- Role: keeps the 111 mm rubber head of a large suction cup flat, and takes its load to four M6 screws close to the centre.
- Reference: the underside, at the centre. The screws stand on a 40 mm circle and their 10.5 mm heads press on this face.
- The adapter above has a flat face 70 mm across, 7 mm from the reference. At least 2 mm of rubber must remain between as a gasket.
- Under the adapter, outside the screws, the part must give the gasket unbroken support.
- An 11 mm air port passes through the centre inside a rubber lining.
- Rubber must cover the rim, and must be locked to the part by more than its bond.
- Load: at worst 1,060 N, spread round the head's rim.
- 10,000 are wanted each year.

The head's rim lies 35.5 mm outside the screw circle, and the four holes leave 99 mm of steel on that circle. At 4.76 mm thick the bending stress is 6 × 1,060 × 35.5 / (99 × 4.76²) = 101 N/mm². DC01 yields from 140. A 3.42 mm disc would reach about 195 by the same sum, so the thicker gauge stays, and 2.24 mm is left for the gasket.

Since it is flat, the disc can be stamped from strip, then tumbled and phosphated.

The diameter of 108.5 mm leaves about 1 mm of rubber round the rim. Four 6 mm locking holes between the screws would raise the stress to 133 N/mm², and none may lie further out under the adapter. So twelve of 6 mm stand on an 84 mm circle; their inner edges are at 78 mm, outside the 70 mm face. The 15 mm bore leaves 2 mm for the port's lining, and the 6.6 mm screw holes are medium clearance for M6.

The part in OpenSCAD (millimetres):

```openscad
// Plate 150.

$fn = 96;

plate_d = 108.5;
plate_t = 4.76;  // stock gauge

// The face that is screwed to the gripper's adapter.
port_d = 11;
lining = 2;  // rubber between the port and the plate's bore
holes = 4;
clearance_d = 6.6;  // in the plate, to ISO 273 medium
circle_d = 40;

keys = 12;
key_d = 6;
key_circle = 84;
hole_angle = 60;  // the first screw hole, in degrees from the X axis

plate_bore = port_d + 2 * lining;

module polar_places(d, count, start) {
    for (i = [0 : count - 1])
        rotate(start + i * 360 / count)
            translate([d / 2, 0])
                children();
}

module screw_places() {
    polar_places(circle_d, holes, hole_angle) children();
}

module key_places() {
    polar_places(key_circle, keys, hole_angle + 180 / keys) children();
}

linear_extrude(height = plate_t)
    difference() {
        circle(d = plate_d, $fn = 192);
        circle(d = plate_bore);
        screw_places() circle(d = clearance_d);
        key_places() circle(d = key_d);
    }
```
